A push rod in each fork of a pallet truck must be adjustable by 4 mm either way, to level the forks. Design the end piece that joins the rod's tube to its threaded clevis.

Datum: the tube's end face, distances toward the clevis. The tube is 28 mm outside and 18 mm inside, and your piece is welded into its end. The clevis has an M22 x 1.5 thread from 64 to 92 mm, where its slot begins. An 11 mm locknut tightens against its near face. The piece shouldn't stand in the slot at the middle setting.

The rod only pushes: 24 kN in a normal full lift, 30 kN with the load off centre. The fork leaves a space 40 mm across. Dust and some damp from the floor. Make 400 a year, two for each truck.

The stud has to pass 30 kN from thread to tube and stay straight while it's welded. I turn it from S355 bar, which welds well and is strong enough: the thread's core of about 320 mm² carries 94 MPa.

A spigot of 17.6 mm, 15 mm long, enters the 18 mm bore and centres the stud. Behind it the body steps up to 22 mm, so its shoulder sits on the tube's end and shares the thrust with the weld. The tube stands 3 mm proud all round, a ledge for the fillet.

The body is 88 mm long. At the middle setting 24 mm of it are in the clevis, 1.1 diameters, and it ends 4 mm short of the slot. Moving the clevis 4 mm inward brings it flush; 4 mm outward still leaves 20 mm engaged. The last 70 mm are threaded, so the locknut can be run well back. The first 18 mm stay plain, away from the weld's heat and spatter.

CAD program (FreeCAD, mm):

```python
"""Rod stud."""

import FreeCAD as App
import Part
from FreeCAD import Vector

LEAD_IN = 0.5
ROD_TUBE = 28
ROD_WALL = 5
ROD_THREAD = 22
STUD_L = 88
STUD_SPIGOT = 15


def shaft_profile(*steps):
    """Half the section of a shaft of steps (diameter, from, to), with both ends chamfered."""
    points = [(d / 2, z) for d, *ends in steps for z in ends]
    (r0, z0), (r1, z1) = points[0], points[-1]
    corners = [(0, z0), (r0 - LEAD_IN, z0), (r0, z0 + LEAD_IN), *points[1:-1], (r1, z1 - LEAD_IN), (r1 - LEAD_IN, z1), (0, z1)]
    corners.append(corners[0])
    return Part.Face(Part.makePolygon([Vector(r, 0, z) for r, z in corners]))


def stud_steps():
    return (ROD_TUBE - 2 * ROD_WALL - 0.4, -STUD_SPIGOT, 0), (ROD_THREAD, 0, STUD_L)


stud = shaft_profile(*stud_steps()).revolve(Vector(0, 0, 0), Vector(0, 0, 1), 360)

result = stud
Part.show(result)
```
